A drum trolley's upright handle, a 25 mm steel tube, needs a seat that it can be lifted out of, at the rear of the steel frame, with its lower end 72 mm above the floor. An M8 lock screw in a weld nut with a 10.4 mm pilot comes from the rear, 25 mm above the handle's end, and a pull of 150 N acts rearward on the grip, 866 mm above that end; a 22 mm square guide arrives from the front with its top 81 mm above the floor, and two sheet walls reach from there up to 118 mm, all trimmed to meet the seat. The axle lies 77 mm ahead of the handle's axis and 62.5 mm above the floor, the trolley must tilt back 45° without grounding, and 3,000 a year are needed for damp workshops.

About the lock screw the pull makes 150 × 841 = 126 N m, and the frame's pieces need flat faces to weld to. A sawn S355 square tube, 32 × 5 mm, gives both. It is bored 25.3 mm for 50 mm of its 52 mm length, which leaves 3.35 mm of wall at the flats. The tight lock screw holds the handle off the bore's rear, so the moment is a couple between the screw and the handle's lower end, 25 mm apart: about 5 kN, which the weld nut's welds must hold.

The tube's 22 mm square inside is smaller than the bore across its flats, so the last 2 mm remain as a ledge that the handle stands on. The middle stays open, so plating fluid and water drain out.

A 10.5 mm hole in the rear wall, 27 mm up, takes the weld nut's pilot. The lock screw there takes up the 0.3 mm of play in the direction of the pull.

The lower end is 70 mm above the floor. At 45° of tilt its rear edge still clears by 2 mm. It is zinc plated with the frame.

The model, in CadQuery:

```python
"""Socket. z = 0 is its lower end, 70 mm above the floor; +y is the rear."""

import cadquery as cq

NUT_HOLE = 10.5
SOCKET = 32
SOCKET_R = 6
SOCKET_WALL, SOCKET_L = 5, 52  # it ends above the axle, and clears the floor up to 45 degrees of tilt
BORE_D, BORE_L = 25.3, 50  # the handle stands on the ledge that the bore leaves
LOCK_AT = 25


def square_tube(size, wall, radius, length, nut_at):
    """Square tube along z, with the hole for a weld nut in its +y wall."""
    inner = size - 2 * wall
    tube = cq.Workplane("XY").rect(size, size).extrude(length).edges("|Z").fillet(radius)
    cavity = cq.Workplane("XY").rect(inner, inner).extrude(length).edges("|Z").fillet(radius - wall)
    nut_hole = cq.Workplane("XZ", origin=(0, 0, nut_at)).circle(NUT_HOLE / 2).extrude(-size)
    return tube.cut(cavity).cut(nut_hole)


socket = (
    square_tube(SOCKET, SOCKET_WALL, SOCKET_R, SOCKET_L, SOCKET_L - BORE_L + LOCK_AT)
    .faces(">Z")
    .workplane(origin=(0, 0, SOCKET_L))
    .hole(BORE_D, BORE_L)
)

result = socket
```
